Under a drone's body hangs a plate that carries a parcel's release gear. It is screwed from below to four posts with M3 threads at (±60, ±62), x forward from the hub's axis. The gear is centred 13 mm behind that axis. From there, two pin guides stand 86 mm fore and aft; each reaches down through the plate with a mouth of 15 × 37 mm, long side across, and has M3 screws 14 mm nearer the middle, 12 mm either side. A servo bridge has M3 screws at (±10, 28) and (±10, -48) from the gear's centre, y to the left. Each guide may pull down with 60 N. The drone's cowl must pass down over the fitted plate through a round opening of 119 mm radius. It works outdoors; 20 a year.

The cowl's opening sets the outline: a disc of 116 mm radius, which passes with 3 mm to spare, cut flat at 78 mm either side because nothing sits farther out.

The rear guide hangs 39 mm beyond its posts, so 60 N bends the plate with 2.3 N m. Across the post line about 97 mm of width is left between holes. At 3 mm thick that gives 16 MPa, well within phenolic laminate. Laminate is light, and a router cuts outline, mouths and holes from sheet in one clamping.

- The two mouths are 0.5 mm larger than the guides' spigots, with corners of 2.5 mm radius that a router bit can follow.
- About 8 mm of rim remains outside the rear mouth.
- All screw holes are 3.4 mm, so the guides can be lined up before they are tightened.
- Four 28 mm holes take out weight between the servo and the posts.

The model, in FreeCAD:

```python
"""Carrier plate."""

import math

import FreeCAD as App
import Part
from FreeCAD import Vector


def four(x, y, centre=(0, 0)):
    return [(centre[0] + i * x, centre[1] + j * y) for i in SIDES for j in SIDES]


SIDES = (1, -1)
M3_CLEAR = 3.4
ROUTED_R = 2.5
BOX_X = -13
CARRIER_T = 3
CARRIER_R = 116
CARRIER_W = 156
CARRIER_CORNER_R = 10
CARRIER_POSTS = four(60, 62)
LUG_X = 86
GUIDE_SCREWS = [(-14, 12), (-14, -12)]
GUIDE_MOUTH = (15, 37)
SERVO_BRIDGE = (28, 84, 16)
SERVO_BRIDGE_Y = -10
SERVO_FOOT = 8
SERVO_FEET = four(10, (SERVO_BRIDGE[1] - SERVO_FOOT) / 2, (0, SERVO_BRIDGE_Y))


def circles(points, d, origin_x=0):
    return [Part.makeCylinder(d / 2, CARRIER_T, Vector(origin_x + x, y, 0)) for x, y in points]


def outline():
    """The disc with two flats, its corners rounded."""
    half = CARRIER_W / 2
    r = CARRIER_CORNER_R
    # centre of the corner arc, tangent to the flat and to the rim
    cy = half - r
    cx = math.sqrt((CARRIER_R - r) ** 2 - cy ** 2)
    rim_x = cx * CARRIER_R / (CARRIER_R - r)
    rim_y = cy * CARRIER_R / (CARRIER_R - r)
    middle = (math.pi / 2 + math.atan2(cy, cx)) / 2
    mx = cx + r * math.cos(middle)
    my = cy + r * math.sin(middle)

    edges = []
    # counterclockwise, half a turn at a time
    for s in SIDES:
        rim_start = Vector(s * rim_x, -s * rim_y, 0)
        rim_end = Vector(s * rim_x, s * rim_y, 0)
        flat_start = Vector(s * cx, s * half, 0)
        flat_end = Vector(-s * cx, s * half, 0)
        next_rim = Vector(-s * rim_x, s * rim_y, 0)
        edges += [
            Part.Arc(rim_start, Vector(s * CARRIER_R, 0, 0), rim_end).toShape(),
            Part.Arc(rim_end, Vector(s * mx, s * my, 0), flat_start).toShape(),
            Part.LineSegment(flat_start, flat_end).toShape(),
            Part.Arc(flat_end, Vector(-s * mx, s * my, 0), next_rim).toShape(),
        ]
    return Part.Wire(edges)


plate = Part.Face(outline()).extrude(Vector(0, 0, CARRIER_T))

cutters = circles(CARRIER_POSTS, M3_CLEAR)
cutters += circles(SERVO_FEET, M3_CLEAR, BOX_X)
mouth_x, mouth_y = [size + 0.5 for size in GUIDE_MOUTH]
for side in SIDES:
    mouth = Part.makeBox(mouth_x, mouth_y, CARRIER_T,
                         Vector(BOX_X + side * LUG_X - mouth_x / 2, -mouth_y / 2, 0))
    upright = [e for e in mouth.Edges if e.BoundBox.ZLength > CARRIER_T / 2]
    cutters.append(mouth.makeFillet(ROUTED_R, upright))
    cutters += circles([(side * (LUG_X + x), side * y) for x, y in GUIDE_SCREWS], M3_CLEAR, BOX_X)
cutters += circles(four(42, 36), 28, BOX_X)

result = plate.cut(cutters)
Part.show(result)
```
